- Collects the empty component tape of a desktop placing machine, inside its base, until somebody takes it out by hand at the right side.
- Datum: x from the machine's middle, y back from the deck's front edge, z up from the bench.
- Tape falls through two slots in the deck, whose underside is at z 172: x −152 to −126 and x 134 to 160, both y 74 to 530.
- On the left an upright plate closes the space at x −158. Behind it are live electrics.
- On the right it meets a frame at x 337, open from y 73 to 571 and from z 69 upward.
- A bearer at x 90 to 105 supports it from below at z 68.
- The deck must seat on the base's rim only.
- Load: tape, a sweeping hand, a wiring duct glued on in front. Dry room.
- 300 a year.

One sheet of DC01, laser cut and folded twice into a channel, gives a floor and two sides without a seam where tape could work through. The left end is closed by the upright plate and the right end stays open, so the channel needs no ends of its own. It is welded to plate and frame, and powder coated.

Inside it is 498 mm wide and its floor lies at z 69, level with the frame's edge, so a hand can sweep the tape out without meeting a step. The front side stands 1 mm ahead of the slots, so both open over the floor.

The sides end at z 168, 4 mm under the deck, so they can't lift it off its rim.

The load is light and the bearer shortens the floor's span to 248 mm, so 1 mm sheet will do: 698 x 495 x 1 mm weighs 2.7 kg, against 4.1 kg at 1.5 mm.

CAD program (FreeCAD, mm):

```python
"""Waste chute."""

import FreeCAD as App
import Part
from FreeCAD import Vector

SHEET = 1.5
BASE_X = 340
WALL_X = BASE_X - SHEET
CHUTE_X, CHUTE_Y0, CHUTE_Y1, CHUTE_Z0, CHUTE_Z1 = -158, 72, 572, 68, 168
CHUTE_T = 1


def rounded_block(inset, radius):
    """The chute's envelope, inset at the sides and bottom, with its two bottom edges along x rounded."""
    length = WALL_X - SHEET - CHUTE_X
    bottom = CHUTE_Z0 + inset
    block = Part.makeBox(
        length,
        CHUTE_Y1 - CHUTE_Y0 - 2 * inset,
        CHUTE_Z1 - bottom,
        Vector(CHUTE_X, CHUTE_Y0 + inset, bottom),
    )
    bends = [
        e for e in block.Edges
        if abs(e.CenterOfMass.z - bottom) < 1e-6
        and abs(e.CenterOfMass.x - (CHUTE_X + length / 2)) < 1e-6
    ]
    return block.makeFillet(radius, bends)


def make_waste_chute():
    # a bend's inside radius is the sheet's thickness
    outside = rounded_block(0, 2 * CHUTE_T)
    inside = rounded_block(CHUTE_T, CHUTE_T)
    return outside.cut(inside)


result = make_waste_chute()
Part.show(result)
```
